- Carries a keyboard's 82 switches; floats on gaskets; 30,000 a year, light.
- Datum: mid-length x = 0, y rearwards. Room x = ±162.
- Switches: 14.0 openings, clips front and rear for 1.5 mm sheet. Key widths in 19.05 mm units from x = −157.2, (gaps):
  - y 48.8: 1,(¼),4×1,(¼),4×1,(¼),4×1,(¼),1,(½),1
  - y 25: 13×1,2,(½),1
  - y 5.95: 1½,12×1,1½,(½),1
  - y −13.1: 1¾,11×1,2¼,(½),1
  - y −32.15: 2¼,10×1,1¾,(¼),Up,(¼),1
  - y −51.2: 3×1¼,6¼,2×1¼,(¾),3 arrows
  - Arrows 4.76 further forward.
- Keys from 2 units: housings 6.4 wide at ±11.9 (6¼: ±50) pass through, 4.2 before to 9.4 behind centre; claws further forward stay covered.
- Gaskets 20 x 4: x ±45, ±140; y 64.4, −70.4.
- M2 spacers: y 63.5: x −4.75, 14.25; y 48.8: −135.7, −54.8, 133.4; y 5.95: −131, 102.4; y −3.15: −52.4, 42.9; y −36.9: 135.7; y −51.2: −133.4, 0, 57.2.

The switch clips fix the thickness at 1.5 mm, so the material settles the mass. About 35 cm³ makes 278 g in steel and 65 g in glass epoxy. I take bare FR-4, drilled and routed from panels and masked black.

The router leaves R0.5 in the inside corners of the 14 mm openings. Housings pass through slots 7 x 18 mm. These stop 8.2 mm in front of the key's centre, so the plate still covers the claws.

On the 2 and 2¼ unit keys, webs of only 1.4 mm would remain between switch and housing. They are cut away, since the switch clips at front and rear.

Eight tabs, 22 mm wide, carry the gaskets outside the key field. A ninth, 28 mm wide, takes the two rear spacers. All screw holes are Ø2.4, which lets the switches, not the screws, line up plate and board.

The part in CadQuery (millimetres):

```python
"""Plate."""

import cadquery as cq
import math

UNIT = 19.05
KEYS_WIDE = 16.5
NUMBER_ROW_Y = 25
ISLAND = 0.25  # units between blocks of keys
ROWS = [  # units in front of the number row, keys as name:width (_ is a gap)
    (-1 - ISLAND, "Esc _:0.25 F1 F2 F3 F4 _:0.25 F5 F6 F7 F8 _:0.25 F9 F10 F11 F12 _:0.25 Print _:0.5 Delete"),
    (0, "Grave 1 2 3 4 5 6 7 8 9 0 Minus Equal Backspace:2 _:0.5 Home"),
    (1, "Tab:1.5 Q W E R T Y U I O P LBracket RBracket Backslash:1.5 _:0.5 PageUp"),
    (2, "Caps:1.75 A S D F G H J K L Semicolon Quote Enter:2.25 _:0.5 PageDown"),
    (3, "LShift:2.25 Z X C V B N M Comma Dot Slash RShift:1.75 _:0.25 Up _:0.25 End"),
    (4, "LCtrl:1.25 Meta:1.25 LAlt:1.25 Space:6.25 RAlt:1.25 Fn:1.25 _:0.75 Left Down Right"),
]
ARROWS = ("Up", "Left", "Down", "Right")
PLATE_T = 1.5
STACK_MARGIN, CUTOUT, ROUTER_R = 2, 14, 0.5
GASKET_SIZE = (20, 4)
GASKET_X, GASKET_Y = (-140, -45, 45, 140), (64.4, -70.4)
TAB_W = 22
NUT_HOLE = 3
M2_CLEAR = 2.4
NUT_SPOTS = [(1.125, -1.25), (5.375, -1.25), (15.25, -1.25), (1.375, 1), (13.625, 1), (15.375, 3.25),
             (1.25, 4), (8.25, 4), (11.25, 4)]  # in the wide gaps of a row: units from the left, row
MIDDLE_NUT_SPOTS, MIDDLE_NUT_Y = (5.5, 10.5), -3.15  # where three switches meet
PORT_X = 4.75
PORT_TONGUE = 28
PORT_NUT_X = 9.5
PORT_NUT_Y = 63.5
SHORT_SPAN, LONG_SPAN = 23.8, 100
STAB_CUTOUT, STAB_CUTOUT_FRONT = (7, 18), -8.2


def lay_out():
    """The keys as (name, x, y, span of the stabilizer)."""
    keys = []
    for forward, line in ROWS:
        left = -KEYS_WIDE / 2
        for name, _, width in (word.partition(":") for word in line.split()):
            units = float(width or 1)
            y = NUMBER_ROW_Y - (forward + ISLAND * (name in ARROWS)) * UNIT
            span = LONG_SPAN if name == "Space" else SHORT_SPAN if units >= 2 else 0
            if name != "_":
                keys.append((name, (left + units / 2) * UNIT, y, span))
            left += units
    return keys


KEYS = lay_out()
KEY_SPOTS = [(x, y) for _, x, y, _ in KEYS]
LONG_KEYS = [(x, y, span) for _, x, y, span in KEYS if span]
STABS = [(x + side * span / 2, y) for x, y, span in LONG_KEYS for side in (-1, 1)]
ROW_NUTS = [((u - KEYS_WIDE / 2) * UNIT, NUMBER_ROW_Y - row * UNIT) for u, row in NUT_SPOTS]
MIDDLE_NUTS = [((u - KEYS_WIDE / 2) * UNIT, MIDDLE_NUT_Y) for u in MIDDLE_NUT_SPOTS]
NUTS = [*ROW_NUTS, *MIDDLE_NUTS, *[(PORT_X + side * PORT_NUT_X, PORT_NUT_Y) for side in (-1, 1)]]
GASKETS = [(x, y) for y in GASKET_Y for x in GASKET_X]


def stack_outline(thickness, tabs=()):
    """The plate before its openings are cut, with tabs (x, y of the tip, width)."""
    reach = UNIT / 2 + STACK_MARGIN
    outline = cq.Workplane("XY")
    for arrows in (False, True):
        spots = [(x, y) for name, x, y, _ in KEYS if (name in ARROWS) == arrows]
        xs, ys = zip(*spots)
        outline = (
            outline.moveTo((min(xs) + max(xs)) / 2, (min(ys) + max(ys)) / 2)
            .rect(max(xs) - min(xs) + 2 * reach, max(ys) - min(ys) + 2 * reach)
            .extrude(thickness)
        )
    for x, y, width in tabs:
        outline = outline.moveTo(x, y / 2).rect(width, abs(y)).extrude(thickness)
    return outline.edges("|Z").fillet(1)


tabs = [(x, y + math.copysign(GASKET_SIZE[1] / 2, y), TAB_W) for x, y in GASKETS]
plate = stack_outline(PLATE_T, [*tabs, (PORT_X, PORT_NUT_Y + NUT_HOLE, PORT_TONGUE)])

switches = cq.Workplane("XY").pushPoints(KEY_SPOTS).rect(CUTOUT, CUTOUT).extrude(PLATE_T)
stabs = (
    cq.Workplane("XY")
    .pushPoints([(x, y + STAB_CUTOUT_FRONT + STAB_CUTOUT[1] / 2) for x, y in STABS])
    .rect(*STAB_CUTOUT)
    .extrude(PLATE_T)
)
bridges = (
    cq.Workplane("XY")
    .pushPoints([(x, y) for x, y, span in LONG_KEYS if span == SHORT_SPAN])
    .rect(SHORT_SPAN, CUTOUT)
    .extrude(PLATE_T)
)
cutouts = switches.union(bridges).union(stabs).edges("|Z").fillet(ROUTER_R)

nut_holes = cq.Workplane("XY").pushPoints(NUTS).circle(M2_CLEAR / 2).extrude(PLATE_T)

result = plate.cut(cutouts).cut(nut_holes)
```
